Frame of a screw clamp that hangs on an overhead conductor and carries fault current to a cable. Datum: the screw's axis is y, with y = 0 at the frame's lower end; x points to the cable side.
- Conductors of 4 to 38 mm enter from -x.
- Screw: 3/4-6 Acme.
- The jaw's flat toothed face, 15 mm wide, travels from y = 53.5 to 112. Its back stops on the frame at y = 29. Two cheeks, 47.2 mm apart at x = 20 to 32, need a guide.
- Cable stud: 5/8-11 UNC, 41 mm long, with a 22 mm shoulder seated at (65.5, 99). The cable runs down, leaning 4° away from the screw. A 3.5 mm washer and 9.5 mm nut go behind.
- A 12.7 mm band, 54 mm along the cable from that seat, ties a 32 mm sleeve to the frame.
- Optional 9.5 mm stud.
- Clamping force 8.3 kN, 12.5 kN when freshly greased.
- 3,000 a year, outdoors.

The frame must be light, conductive and stiff in bending, so it is A356-T6, gravity die cast with the parting in its mid-plane and 2° of draft.

The hook's V has 25° faces and a rounded apex at y = 114.6. The empty jaw stops 2.6 mm below it, so a 4 mm conductor is still gripped. A lip outside the throat steers the conductor in.

The guide is a 46 mm wide rail, 0.6 mm clear of each cheek. Behind it the spine is 21 mm thick. Beside the band slot it sees about 60 MPa of tension at 8.3 kN and 90 MPa at 12.5 kN. An arched, rimmed web stiffens the hook.

The screw's boss is 29 mm long and stops the jaw. The cable boss is 25 mm long, so the 41 mm stud passes washer and nut by 3 mm. Its seat is machined for contact. The band's slot is 5 × 15 mm and leaves an 8 mm bar. The optional stud gets an 11 mm hole.

The model, in build123d:

```python
"""C body."""

from math import radians, tan
from build123d import *

EYE_D, EYE_PITCH, EYE_BORE = 19.05, 25.4 / 6, 15  # 3/4-6 Acme
STUD_D = 15.875
ACME_ANGLE, ROOT_PLAY, FLANK_PLAY = 29, 0.35, 0.08  # class 2G of ASME B1.5 and B1.8
DRAFT, STOCK, EDGE_R, ROOT_R = 2, 1, 1.2, 2
RIB, RIB_WIDE = 6, 27.5
WEB, SPINE, PANEL_T, ARCH_WEB = 8, 21, 18.6, 14  # the C body's spine carries the screw's thrust in bending
BOSS_D, BOSS_L, SPOT_D, SEAT_D, MOUTH_D = 28, 25, 31, 23, 16.5
SPLAY = 4  # the cable leans away from the screw
BAR, SLOT_W, SLOT_L = 8, 5, 15  # the band's slot, and the bar that it leaves at the web's edge
HOOK_W, HOOK_AT, HOOK_R = 46, (1, 95), 28.5
THROAT_X, RAIL_X, ARM_Y, KNEE_R, HEEL_R = -21, 22, 29, 16, 19
VEE_Y, VEE_ANGLE, VEE_R, CORNER_R, SEAT_INSET = 115.5, 25, 8.5, 10, 0.5
LIP_ROOT, LIP_TIP, LIP_T, LIP_W = 93.5, (-49, 82), 5, 20
ARCH_AT, ARCH_R, ARCH_W, ARCH_T = (17, 101), 42, 23, 5.5
FOOT_RIB_Y, PANEL_Y = 9.5, 33
PANEL = [(17, 15.5, 1), (45.5, 15.5, 2), (44.5, PANEL_Y + 0.5, 2), (31, PANEL_Y + 0.5, 2), (25.5, 23.5, 15), (17, 19.5, 1)]
HANGER_AT, HANGER_D = (38.5, 25), 11
C_SEAT, C_BAND = (65.5, 99), 54  # the ferrule's seat, and the band's distance from it
PILOT_L = 16
C_JAW_Y = 58
EYE_THREAD = (-132, -17)
F_SEAT = (-50, 39)
SLEEVE_Z = 40
SLEEVE_D = 32
WEB_EDGE = -SLEEVE_D / 2  # the sleeve lies against the web
ON_FLOOR = (Align.CENTER, Align.CENTER, Align.MIN)
HANGING = (Align.CENTER, Align.CENTER, Align.MAX)
ALONG = Rot(-90, 0, 0)  # lays a piece's z along a body's screw
C_PLAN = Pos(*C_SEAT) * Rot(0, 0, SPLAY)  # x points away from the web, -y along the cable
F_PLAN = Pos(*F_SEAT) * Rot(0, 0, 180 + SPLAY)
C_END, F_END = (plan * Rot(90, 0, 0) for plan in (C_PLAN, F_PLAN))


def spot(place, x=0, y=0, z=0):
    return (place * Pos(x, y, z)).position


def drafted(height, angle=DRAFT):
    """The pending sketch, drawn up from the parting."""
    prism = extrude(amount=height, dir=(0, 0, 1), mode=Mode.PRIVATE).solid()
    return prism.draft(prism.faces().sort_by(Axis.Z)[1:-1], Plane.XY, angle)


def draw_rib(width, radius=EDGE_R):
    rib = drafted(width / 2)
    add(rib.fillet(radius, rib.edges().group_by(Axis.Z)[-1]))


def sink_pocket(web=WEB):
    """Sinks the pending sketch to the web, with draft and a rounded root."""
    pocket = drafted(RIB_WIDE / 2, -DRAFT)
    add(Pos(0, 0, web / 2) * pocket.fillet(ROOT_R, pocket.edges().group_by(Axis.Z)[0]), mode=Mode.SUBTRACT)


def outline(*corners):
    """A face through corners (x, y) or (x, y, radius)."""
    with BuildSketch() as face:
        with BuildLine():
            FilletPolyline([c[:2] for c in corners], radius=[c[2] if len(c) > 2 else 0 for c in corners], close=True)
        make_face()
    return face.sketch


def turned(*profile):
    """A solid about z from the (radius, z) corners of its outside."""
    with BuildPart() as solid:
        with BuildSketch(Plane.XZ):
            add(outline((0, profile[0][1]), *profile, (0, profile[-1][1])))
        revolve()
    return solid.part


def acme_root(depth, pitch):
    """The width of a groove's floor."""
    return pitch / 2 + FLANK_PLAY - (depth + ROOT_PLAY) * tan(radians(ACME_ANGLE / 2))


def acme_groove(crest, root, pitch, start, end):
    """The turns of a right-hand Acme groove between two radii; it runs out past start and end."""
    half, lip = acme_root(abs(crest - root), pitch) / 2, crest + 0.2 * (crest - root)
    mouth = half + abs(lip - root) * tan(radians(ACME_ANGLE / 2))
    with BuildPart() as turn:
        with BuildLine():
            Helix(pitch, pitch, root)
        with BuildSketch(Plane.XZ):
            Polygon((root, -half), (lip, -mouth), (lip, mouth), (root, half), align=None)
        sweep(is_frenet=True)
    return [Pos(0, 0, end - k * pitch) * turn.part for k in range(int((end - start) / pitch + 2.5))]


def acme_nut(d, bore, pitch, start, end, screw_end):
    """The groove of a nut, in step with its screw's thread."""
    return acme_groove(bore / 2, d / 2 + ROOT_PLAY, pitch, start, end + (screw_end + pitch / 2 - end) % pitch)


def cast_boss(length, d=BOSS_D):
    """A boss along y, with stock and draft on its ends."""
    with BuildPart() as boss:
        with BuildSketch(), Locations((0, length / 2)):
            Rectangle(2 * d, length + 3 * STOCK)
        add(drafted(d))
        mirror(about=Plane.XY)
        Cylinder(d / 2, 2 * length + d, rotation=(90, 0, 0), mode=Mode.INTERSECT)
    return boss.part


def band_slot(plan, distance):
    with BuildPart() as slot:
        with BuildSketch(Plane(plan)), Locations((WEB_EDGE - BAR - SLOT_W / 2, -distance)):
            RectangleRounded(SLOT_W, SLOT_L, 2)
        add(drafted(SPINE / 2, -DRAFT))
    return slot.part


def vee(apex, left, right):
    slope = tan(radians(VEE_ANGLE))
    return (right, apex - right * slope, CORNER_R), (0, apex, VEE_R), (left, apex + left * slope, CORNER_R)


def hook():
    """Half of the wide band that forms lip, hook, rail and arm."""
    (x, y), (tip_x, tip_y), arm = HOOK_AT, LIP_TIP, ARM_Y - 1
    with BuildPart() as band:
        with BuildSketch() as side:
            add(outline((0, arm - RIB), (x + HOOK_R, arm - RIB, HEEL_R), (x + HOOK_R, y), (0, y)))
            with Locations(HOOK_AT):
                Circle(HOOK_R)
            add(outline(LIP_TIP, (THROAT_X, LIP_ROOT), (THROAT_X, LIP_ROOT + 2 * LIP_T), (tip_x, tip_y + LIP_T)))
            add(outline(LIP_TIP, (tip_x, arm - 1), (RAIL_X, arm - 1, KNEE_R), *vee(VEE_Y - 2 * STOCK, THROAT_X, RAIL_X), (THROAT_X, LIP_ROOT, 2)), mode=Mode.SUBTRACT)
            fillet(side.vertices().sort_by_distance((x - HOOK_R, LIP_ROOT + 2 * LIP_T))[0], 5)
        draw_rib(HOOK_W)
        with BuildSketch(Plane.XZ):  # the lip narrows to a round tip
            add(outline((tip_x + 1, 0), (tip_x + 2, LIP_W / 2, 12), (x - HOOK_R + 3, HOOK_W / 2 + 1), (tip_x - 1, HOOK_W), (tip_x - 1, 0)))
        extrude(amount=VEE_Y, dir=(0, 1, 0), mode=Mode.SUBTRACT)
        with BuildSketch(Plane.XZ):  # the arm narrows to the boss
            Polygon((-1, BOSS_D / 2 - 0.5), (RAIL_X - 2, HOOK_W / 2 + 1), (-1, HOOK_W), align=None)
        extrude(amount=C_JAW_Y, dir=(0, 1, 0), mode=Mode.SUBTRACT)
    return band.part


def arch():
    """Half of the rimmed web over the hook."""
    with BuildPart() as web:
        with BuildSketch():
            with Locations(ARCH_AT):
                Circle(ARCH_R)
            split(bisect_by=Plane.ZX.offset(ARCH_AT[1] + 1))
            with Locations(HOOK_AT):
                Circle(HOOK_R - 1, mode=Mode.SUBTRACT)
        draw_rib(ARCH_W)
        with BuildSketch() as recess:
            with Locations(ARCH_AT):
                Circle(ARCH_R - ARCH_T)
            split(bisect_by=Plane(C_END).offset(-RIB), keep=Keep.BOTTOM)
            with Locations(HOOK_AT):
                Circle(HOOK_R - 0.4, mode=Mode.SUBTRACT)
            fillet(recess.vertices(), ROOT_R + 0.2)
        sink_pocket(ARCH_WEB)
    return web.part


def back():
    """Half of the web behind the rail, with its ribs and the cable support."""
    spine, rail, rib = RAIL_X + 1.5, HOOK_AT[0] + HOOK_R - 0.6, FOOT_RIB_Y + RIB / 2
    foot, panel, reach = 2 - C_SEAT[1], PANEL_Y + 1 - C_SEAT[1], spine - C_SEAT[0]
    support, beside = WEB_EDGE - RIB, -SEAT_D / 2 - 1.5  # the spine widens behind the ferrule

    def at(x, y, radius=0):
        return *tuple(spot(C_PLAN, x, y))[:2], radius

    with BuildPart() as web:
        with BuildSketch():
            add(outline((0, 1), at(WEB_EDGE, foot, 3), at(WEB_EDGE, 2 - SLEEVE_Z, 10), at(beside, 12 - SLEEVE_Z, 10), at(beside, 0.5, 5),
                        at(0, 0.5), at(0, RIB + 0.5), at(reach, RIB + 0.5), (spine, ARM_Y - 3, KNEE_R + 1.5), (0, ARM_Y - 3)))
        add(drafted(RIB_WIDE / 2))
        with BuildSketch():
            add(outline((5, rib, 3), at(support, foot + rib - 0.5, 3), at(support, panel, 2), at(3, panel, 3), at(3, 1.2, 3), at(rail - C_SEAT[0], 1.2, 3),
                        (rail, ARM_Y - RIB - 0.4, HEEL_R), (5, ARM_Y - RIB - 0.4, 3)))
        sink_pocket(SPINE)
        with BuildSketch(), Locations((0, rib - RIB)):
            RectangleRounded(2 * C_SEAT[0], 2 * RIB, 3, align=(Align.CENTER, Align.MAX))
        sink_pocket()
        fillet(web.edges().group_by(Axis.Z)[-1], EDGE_R)
        with BuildSketch():  # thinner panel for the hanger stud
            add(outline(*PANEL))
        add(Pos(0, 0, PANEL_T / 2) * drafted(1.3, -15), mode=Mode.SUBTRACT)
    return web.part


def c_casting():
    with BuildPart() as body:
        for half in hook(), arch(), back():
            add(half)
        add(band_slot(C_PLAN, C_BAND), mode=Mode.SUBTRACT)
        mirror(about=Plane.XY)
        add([cast_boss(ARM_Y - RIB / 2), C_PLAN * cast_boss(BOSS_L)])
        with Locations((0, ARM_Y - RIB + 1.5 * STOCK)):  # bead round the screw's boss
            add(cast_boss(RIB - 3 * STOCK, BOSS_D + 2))
    return body.part


def ferrule_hole():
    """What is cut from a ferrule's boss: the countersunk thread and both faces."""
    sink = 0.3 * (MOUTH_D - STUD_D)
    with BuildPart() as cut:
        add(turned((MOUTH_D / 2, 0), (STUD_D / 2, sink), (STUD_D / 2, BOSS_L - sink), (MOUTH_D / 2, BOSS_L)))
        Cylinder(SEAT_D / 2, 10, align=HANGING)
        with Locations((0, 0, BOSS_L)):
            Cylinder(SPOT_D / 2, 10, align=ON_FLOOR)
    return ALONG * cut.part


def conductor_seat(stock=0):
    """Takes round conductors from 4 to 38 across."""
    left, right = THROAT_X + SEAT_INSET + stock, RAIL_X - SEAT_INSET - stock
    return outline((left, LIP_ROOT), (right, LIP_ROOT), *vee(VEE_Y - stock, left, right))


with BuildPart() as body:
    add(c_casting())
    extrude(conductor_seat(), amount=HOOK_W, both=True, mode=Mode.SUBTRACT)
    split(bisect_by=Plane.ZX)
    add(C_PLAN * ferrule_hole(), mode=Mode.SUBTRACT)
    with Locations(HANGER_AT):
        Hole(HANGER_D / 2)
    bore = turned((EYE_D / 2 + 1, -1), (EYE_BORE / 2, (EYE_D - EYE_BORE) / 2), (EYE_BORE / 2, ARM_Y + 1))
    for cut in bore, *acme_nut(EYE_D, EYE_BORE, EYE_PITCH, 0, ARM_Y, C_JAW_Y + PILOT_L + EYE_THREAD[1]):
        add(ALONG * cut, mode=Mode.SUBTRACT)

result = body.part
```
